Joins a robot's first arm to the elbow reducer above it. Datum: elbow axis, arm's top at z 0.
- Arm: centring bore 56.15 mm, 14 mm deep; twelve M5 screws on a 72 mm circle come up through it.
- Reducer output: 97 mm across, face at z 25, twelve M5 threads on 72 mm. Its 44 mm hollow shaft turns and stands 1 mm proud. Seal: O-ring 85 x 1.5.
- 4 mm dowels into arm and reducer, radius 36 mm at 15°.
- Cable bush, 39.8 mm, from below; two M3 at 24 mm radius.
- A 6 mm setting pin passes at radius 66 mm, 165°.
- The second arm turns above z 25 outside a 115 mm circle; inside it, round the output, the reducer's housing turns above z 28. The second arm's stop tooth hangs down to z 7, from 79 mm radius outward. On the first arm, a stop bar begins 78.5 mm from the axis; its foot, sunk in the arm, reaches in to 71.75 mm, 0.5 mm below z 0.
- Load: 216 N m torque, 150 N m static tilt, 500 N weight. 400 a year.

Every interface but the pins and screws is round about one axis, so the neck is turned from 6061-T6 bar. I leave it solid between the 40 mm bore and the outside: the screws then clamp a full 25 mm of metal, and the joint stays stiff in tilt.

A 56 mm spigot, 4 mm long, centres it in the arm. On top, a rim of 97.15 mm bore embraces the reducer's output by 2 mm, and ends 1 mm below the turning housing. The O-ring groove is 1.15 mm deep, which squeezes the 1.5 mm cord by 0.35 mm. A 49 mm relief, 2 mm deep, frees the turning shaft.

The body is 150 mm across, to leave 6 mm outside the setting pin's hole. It flares to 156 mm at the foot, 0.5 mm short of the stop bar. Its shoulder ends at z 23.5, so the second arm passes 1.5 mm above. Its stop tooth passes 3 mm outside the flare. One dowel hole, right through, serves both dowels.

The model, in CadQuery:

```python
"""Elbow neck."""

import math
import cadquery as cq

PITCH = {3: 0.5, 4: 0.7, 5: 0.8, 6: 1, 8: 1.25, 10: 1.5, 12: 1.75}
CLEAR = {3: 3.4, 4: 4.5, 5: 5.5, 6: 6.6, 8: 9}
LEAD_IN = 0.5  # chamfer on seats and spigots
PILOT_PLAY = 0.15
CORD, GROOVE_W, GROOVE_H = 1.5, 2, 1.15  # O-ring and its face groove
DOWEL = (4, 12)
OUTPUT_DOWEL = 15
ZERO_PIN = 6
J2_ZERO = (66, 165)
ARM_TOP = 480
PILOT_H = 2
NECK_R, NECK_FOOT_R, NECK_FLARE, NECK_TOP, NECK_HUB, NECK_SPIGOT = 75, 78, 14, 503.5, 108, (56, 4)
SEAT_Z = 519
J2 = dict(flange=11, out_z=25, shaft=44, out_d=97, out_pcd=72, out_seal=85)
REDUCER_N = 12
BUSH_D = 40
BUSH_SCREWS = [(0, -24), (0, 24)]
BUSH_THREAD = 7
TIGHT = 0.03
J2_SEAT = SEAT_Z + J2["flange"]
J2_OUT = J2_SEAT - J2["out_z"]


def polar(r, degrees):
    return r * math.cos(math.radians(degrees)), r * math.sin(math.radians(degrees))


def drill_depth(d, thread):
    """Blind holes are drilled three pitches deeper than their thread."""
    return thread + 3 * PITCH[d]


def contour(rows):
    """Rows of diameter, z and chamfer, as the corners of a turned contour."""
    points = []
    for k, (d, z, *c) in enumerate(rows):
        if not c or not c[0]:
            points.append((d, z))
            continue
        for other in (rows[k - 1], rows[(k + 1) % len(rows)]):
            way = cq.Vector((other[0] - d) / 2, other[1] - z).normalized() * c[0]
            points.append((d + 2 * way.x, z + way.y))
    return points


J2_DOWEL = polar(J2["out_pcd"] / 2, OUTPUT_DOWEL)
NECK_H, NECK_FACE = NECK_TOP - ARM_TOP, J2_OUT - ARM_TOP
NECK_OUTSIDE = [(NECK_SPIGOT[0], -NECK_SPIGOT[1], LEAD_IN), (NECK_SPIGOT[0], 0), (2 * NECK_FOOT_R, 0), (2 * NECK_FOOT_R, 1.5), (2 * NECK_R + 2, NECK_FLARE / 2.5), (2 * NECK_R, NECK_FLARE), (2 * NECK_R, NECK_H, LEAD_IN),
                (NECK_HUB, NECK_H), (NECK_HUB, NECK_FACE + PILOT_H, LEAD_IN)]
NECK_INSIDE = [(J2["out_d"] + PILOT_PLAY, NECK_FACE + PILOT_H, LEAD_IN), (J2["out_d"] + PILOT_PLAY, NECK_FACE), (J2["shaft"] + 5, NECK_FACE), (J2["shaft"] + 5, NECK_FACE - PILOT_H), (BUSH_D, NECK_FACE - PILOT_H), (BUSH_D, -NECK_SPIGOT[1], LEAD_IN)]

neck = (
    cq.Workplane("XZ")
    .polyline([(d / 2, z) for d, z in contour(NECK_OUTSIDE + NECK_INSIDE)])
    .close()
    .revolve(360, (0, 0, 0), (0, 1, 0))
)

face = cq.Workplane("XY", origin=(0, 0, NECK_FACE))
groove = (
    face.circle((J2["out_seal"] + CORD + GROOVE_W) / 2)
    .circle((J2["out_seal"] + CORD - GROOVE_W) / 2)
    .extrude(-GROOVE_H)
)
screws = face.polarArray(J2["out_pcd"] / 2, 0, 360, REDUCER_N).circle(CLEAR[5] / 2).extrude(-NECK_FACE)
dowel = face.pushPoints([J2_DOWEL]).circle((DOWEL[0] - TIGHT) / 2).extrude(-NECK_FACE)
zero_pin = cq.Workplane("XY").pushPoints([polar(*J2_ZERO)]).circle(ZERO_PIN / 2).extrude(NECK_H)
neck = neck.cut(groove).cut(screws).cut(dowel).cut(zero_pin)

# blind tapped holes, up from the end of the spigot
spigot = cq.Workplane("XY", origin=(0, 0, -NECK_SPIGOT[1])).pushPoints(BUSH_SCREWS)
neck = neck.cut(spigot.circle(3 / 2).extrude(BUSH_THREAD))
neck = neck.cut(spigot.circle((3 - PITCH[3]) / 2).extrude(drill_depth(3, BUSH_THREAD)))

result = neck
```
